An operator turns the empty hook arm of a lifting tool with a large handwheel. This part is what the hands hold. Measure from the wheel's axis, which is level, and from the wheel's middle plane.

- Turning takes up to 23 N m; the hand force must stay below 120 N.
- Two opposite spoke arms carry the part. They are steel, 10 mm thick and 30 mm wide at their ends, centred on the middle plane. Their length can follow your size.
- At its lowest the axis is 386 mm above the floor. Keep 100 mm free below the wheel.
- The tool's post stands 110 mm from the middle plane; fingers must pass between.
- Someone may lean on it with 400 N along the axis, halfway between the spokes.
- Used indoors with gloves, 300 wheels a year.

Hand force sets the smallest radius: 23 N m / 120 N = 192 mm. The floor sets the largest, 286 mm at the outside. A mean diameter of 500 mm lies between them. It needs 92 N and leaves about 124 mm below the wheel.

The rim is S235 tube, 25 × 2 mm, rolled into a closed hoop. The mean radius is ten times the tube's diameter, an easy bend for rolls. A round 25 mm section has no edges for the hand and leaves 97 mm to the post.

With only two spokes, each half of the hoop spans 180°. A 400 N lean at the middle of a half bends the rim at the spokes by about 400 N × 250 mm / 2 = 50 N m. The tube's section modulus is 770 mm³, so the stress is 65 MPa.

CAD program (FreeCAD, mm):

```python
"""Handwheel rim. The wheel's axis, level in use, is drawn upright along Z; its middle plane is XY."""

import FreeCAD as App
import Part
from FreeCAD import Vector

HANDWHEEL_D = 500
HANDWHEEL_TUBE = 25
HANDWHEEL_T = 2

rim = Part.makeTorus(HANDWHEEL_D / 2, HANDWHEEL_TUBE / 2)
rim = rim.cut(Part.makeTorus(HANDWHEEL_D / 2, HANDWHEEL_TUBE / 2 - HANDWHEEL_T))

result = rim
Part.show(result)
```
